Cleaned exhaust gas leaves a blower low in the cabinet and rises to the outlet valve. I need the upright duct between them, 40 a year.

Heights count from its lower end. The blower's pipe, 104 outside, stops 25 below that. A rubber sleeve 70 long bridges the gap and grips both pipes equally. At the top, the duct meets a flange whose weld end is 104 outside and 100 inside, at 786.6.

Four instruments face forward, each in a round boss of 28 outside. Two are gas probes with heads 30 across. The third is a flow sensor, also 30 across, which needs 600 of straight duct below it. The last is a relief valve 52 across; its short hose leads to a fitting at 948, beyond the outlet valve.

The gas is 4500 standard litres a minute at about 80 °C, damp, with traces of nitrogen oxides, ammonia and acid. Pressure stays within 6 kPa of the room's.

Both ends call for 104 outside, and the flange for a 100 bore, so standard 104 × 2 tube fits without any turning. It is 316L for the damp, slightly acid gas, sawn to 786.6. At 80 °C the flow is 4500 × 353 / 273 = 5800 l/min, which makes 12 m/s in this bore.

The bosses sit in four 28 mm holes, drilled through the front wall only and in one line, so the tube is clamped once. Their heights suit the instruments:
- The gas probes are at 140 and 220, which leaves 50 between their heads.
- The flow sensor is at 680, with more than the 600 of straight duct that it needs.
- The relief valve is at 745, close to its hose's fitting. It clears the flow sensor's head by 65 - 26 - 15 = 24.

The lowest hole starts at 126, far above the 22.5 that the sleeve grips, so the rubber seals on plain tube. Flange and bosses are welded on, then the whole is passivated.

The model, in CadQuery:

```python
"""Riser tube."""

import cadquery as cq

DECK_Z = 665
DUCT_D = 104
DUCT_BORE = 100
STUB_L = 65
FLANGE_L = 15
NOZZLE = STUB_L + FLANGE_L
SLEEVE_GAP = 25
LAG_T = 50
LEG_H = LAG_T
BOSS_D = 28
VESSEL_Z = DECK_Z + LEG_H
CASING = 719.6
EXCHANGER_Z = VESSEL_Z + CASING / 2
TOP_FACE_Z = EXCHANGER_Z + CASING / 2 + NOZZLE
BLOWER_Z = 390
SCROLL_TOP = 230
OUTLET_PLATE_T = 3
RISER_Z, RISER_PROBE_ZS = BLOWER_Z + SCROLL_TOP + OUTLET_PLATE_T + STUB_L + SLEEVE_GAP, (140, 220, 680, 745)
RISER_L = TOP_FACE_Z - FLANGE_L - RISER_Z

probe_holes = (
    cq.Workplane("XZ")
    .pushPoints([(0, z) for z in RISER_PROBE_ZS])
    .circle(BOSS_D / 2)
    .extrude(DUCT_D)
)

result = (
    cq.Workplane("XY")
    .circle(DUCT_D / 2)
    .circle(DUCT_BORE / 2)
    .extrude(RISER_L)
    .cut(probe_holes)
)
```
